Three small planet gears in a microscope's coarse knob need their outer bearings in one plate, which also serves as the friction face of the fine-focus clutch. Around the knob's axis, the gears' pivots stand at 10.8 mm radius at 0, 60 and 120 degrees, two of acetal 2.42 mm thick and one of steel 2.46 mm, and three plastic posts for 2.2 mm tapping screws at 15.5 mm radius at 175, 240 and 305 degrees; a 2.5 mm shaft passes through the middle, and a spring of 3 N pinches the plate between that shaft's brass pinion and a 6 mm steel washer. The knob's bore is 40.7 mm, a turning dial leaves 3.7 mm above the posts for plate and 1.8 mm screw heads, and a pivot pushes sideways with about 14 N (9 from the last mesh, 5 from the one before); 20,000 a year.

Everything this plate does happens in one plane, so it is a flat blank, pierced and stamped from 1.52 mm DC01 steel and zinc plated. With the screw heads it takes 3.3 of the 3.7 mm under the dial. The hardest-pressed pivot sees 14 / (2.46 x 1.52) = 3.7 MPa, little for a greased hole in steel.

The three pivot holes are reamed to 2.5 mm, because their size and spacing set how the gears mesh. The screw holes are also 2.5 mm, which leaves 0.15 mm around each 2.2 mm screw. The pivots can thus centre the plate before the screws are tightened.

The middle hole is 2.9 mm and clears the shaft by 0.2 mm a side, so the shaft touches the plate only through the clutch. Both flat faces rub there: at a friction of 0.15 and a mean radius of 2.2 mm, 3 x 0.15 x 2.2 x 2 gives about 2 N mm. The outside is 39 mm, which clears the knob's bore by 0.85 mm all round.

CAD program (build123d, mm):

```python
"""Gear disc."""

from math import acos, cos, radians, sin, tan
from build123d import *

ADD = Mode.ADD
CUT = Mode.SUBTRACT
DOWN = (0, 0, -1)
SHEET = 1.52
MODULE = 0.4
FINE_TIP = 2.5
WHEEL, PINION = (42, -0.3), (12, 0.3)  # teeth and shift in each of the fine drive's four meshes, 150 : 1 in all
PLANET_R = MODULE * (WHEEL[0] + PINION[0]) / 2
PLANET_ANGLES = (0, 60, 120)
DISC_BORE = 2.5
DISC_POSTS = (15.5, (175, 240, 305))


def polar(r, angle):
    return r * cos(radians(angle)), r * sin(radians(angle))


def outline(corners):
    """A face from corners (x, y) or (x, y, radius)."""
    if sum(a[0] * b[1] - b[0] * a[1] for a, b in zip(corners, corners[1:] + corners[:1])) < 0:
        corners = corners[::-1]
    marks = []
    for before, here, after in zip(corners[-1:] + corners[:-1], corners, corners[1:] + corners[:1]):
        at = Vector(here[:2])
        a, b = (Vector(before[:2]) - at).normalized(), (Vector(after[:2]) - at).normalized()
        r, half = here[2] if len(here) > 2 else 0, acos(a.dot(b)) / 2
        marks.append((at + a * r / tan(half), at + (a + b).normalized() * (r / sin(half) - r), at + b * r / tan(half)) if r else (at, None, at))
    edges = []
    for (start, middle, end), following in zip(marks, marks[1:] + marks[:1]):
        edges += [Edge.make_three_point_arc(start, middle, end)] if middle is not None else []
        edges.append(Edge.make_line(end, following[0]))
    return Face(Wire(edges))


def disc(d, at=(0, 0)):
    return Face(Wire.make_circle(d / 2)).moved(Pos(*at))


def pad(face, start, end, draft=0, on=Plane.XY, mode=ADD):
    """Extrudes a face from one height to another; with draft it narrows toward the end."""
    way = (0, 0, abs(end - start))
    solids = [Solid.extrude_taper(f, way, draft) if draft else Solid.extrude(f, way) for f in face.faces()]
    add([(s if end > start else s.mirror(Plane.XY)).moved(on.location * Pos(0, 0, start)) for s in solids], mode=mode)


def revolved(profile):
    """Corners (diameter, height) or (diameter, height, radius), turned about z."""
    return Solid.revolve(outline([(d / 2, *rest) for d, *rest in profile]).moved(Plane.XZ.location), 360, Axis.Z)


def spin(profile, at=Location(), mode=ADD):
    add(revolved(profile).moved(at), mode=mode)


def post(d, start, end, at=(0, 0), draft=0, on=Plane.XY, mode=ADD):
    """A round boss or core of diameter d at its start; with draft it widens toward the end."""
    spin([(0, start), (d, start), (d + 2 * abs(end - start) * tan(radians(draft)), end), (0, end)], on.location * Pos(*at), mode)


def hole(at, along, d, depth, sink=None, ream=None):
    return {"at": tuple(at), "along": tuple(along), "d": d, "depth": depth, **({"countersink": sink} if sink else {}), **({"ream": ream} if ream else {})}


def seat(h, lift=0):
    """Where a screw stands in a hole, with its head so far above the mouth."""
    return Plane(origin=h["at"], z_dir=-Vector(h["along"])).location * Pos(0, 0, lift)


def drill(holes):
    tools = []
    for h in holes:
        d, depth = h.get("ream", h["d"]), h["depth"]
        mouth = h.get("countersink", h.get("tap", d))
        upper = [(mouth, -h["tap_depth"]), (d, -h["tap_depth"])] if "tap" in h else [(mouth, 0), (d, (d - mouth) / 2)] if mouth > d else []
        tools.append(revolved([(0, 1), (mouth, 1), *upper, (d, -depth), (0, -depth - 0.3 * d)]).moved(seat(h)))
    add(tools, mode=CUT)


DISC_D = 39
DISC_HOLES = [((0, 0), FINE_TIP + 0.4), *[(polar(DISC_POSTS[0], a), 2.5) for a in DISC_POSTS[1]]]
DISC_PIVOTS = [hole((*polar(PLANET_R, a), SHEET), DOWN, DISC_BORE - 0.1, SHEET + 1, ream=DISC_BORE) for a in PLANET_ANGLES]


def stamped(face, thickness, holes=()):
    with BuildPart() as plate:
        pad(face, 0, thickness)
        for at, d in holes:
            post(d, 0, thickness, at, mode=CUT)
    return plate.part


with BuildPart() as plate:
    add(stamped(disc(DISC_D), SHEET, DISC_HOLES))
    drill(DISC_PIVOTS)

result = plate.part
```
